At each end of a permanent-magnet rotor, a ring has to close off the magnets and offer metal that can be drilled away to balance the 19.5 kg rotor. It sits on a 45.08 mm shaft seat, flat against the magnets, which fill the radii from 44 to 54.5 mm; a glass band, wound over the magnets at 54.5 mm, must run on over the ring for 4 mm and be bonded there. The finished rotor is pushed through a 112 mm bore, turns at up to 3,350 rpm and reaches about 125 °C. With two to a motor, 2,000 are needed a year.

Ordinary steel against the magnets' ends would short part of their field, so the ring is stainless 303, which is non-magnetic and cuts freely. It is turned from hollow bar.

Its outside is 109 mm, flush with the magnets, so the band runs over without a step. It is 8 mm thick: 4 mm lie under the band and 4 stay free. A hole 8 mm across and 5 deep in the end face, 45 mm from the axis, removes 2 g, or 90 g mm.

The bore is 45 mm, which makes the fit 0.08 mm tight. Heated by 200 K, the ring opens by about 0.15 mm and drops on. Stainless grows more than the steel shaft, but over 100 K that takes only about 0.03 mm, and the ring stays tight. Bore and outside have 0.8 mm chamfers at both ends.

The model, in build123d:

```python
"""Balance ring."""

from build123d import *

HUB_D = 88
HUB_BORE = 45
RING_T = 8
MAGNET_T = 10.5
ROTOR_D = HUB_D + 2 * MAGNET_T


def outline(corners, plane=Plane.XY):
    """A sketch through corners (x, y) or (x, y, radius)."""
    with BuildSketch(plane) as sketch:
        Polygon(*[corner[:2] for corner in corners], align=None)
        for radius in {corner[2] for corner in corners if len(corner) > 2}:
            spots = [Vector(corner[:2]) for corner in corners if corner[2:] == (radius,)]
            fillet([v for v in vertices() if any((Vector(v) - spot).length < 1e-6 for spot in spots)], radius)
    return sketch.sketch


def section(corners):
    """Half a section through Z, by corners (r, z), to revolve."""
    return outline(corners, Plane.XZ)


def tube_section(bore, outside, length, lead_in=0.5):
    r, big, c = bore / 2, outside / 2, lead_in
    return [(r + c, 0), (big - c, 0), (big, c), (big, length - c), (big - c, length), (r + c, length), (r, length - c), (r, c)]


BALANCE_RING = tube_section(HUB_BORE, ROTOR_D, RING_T, 0.8)

with BuildPart() as ring:
    revolve(section(BALANCE_RING), axis=Axis.Z)

result = ring.part
```
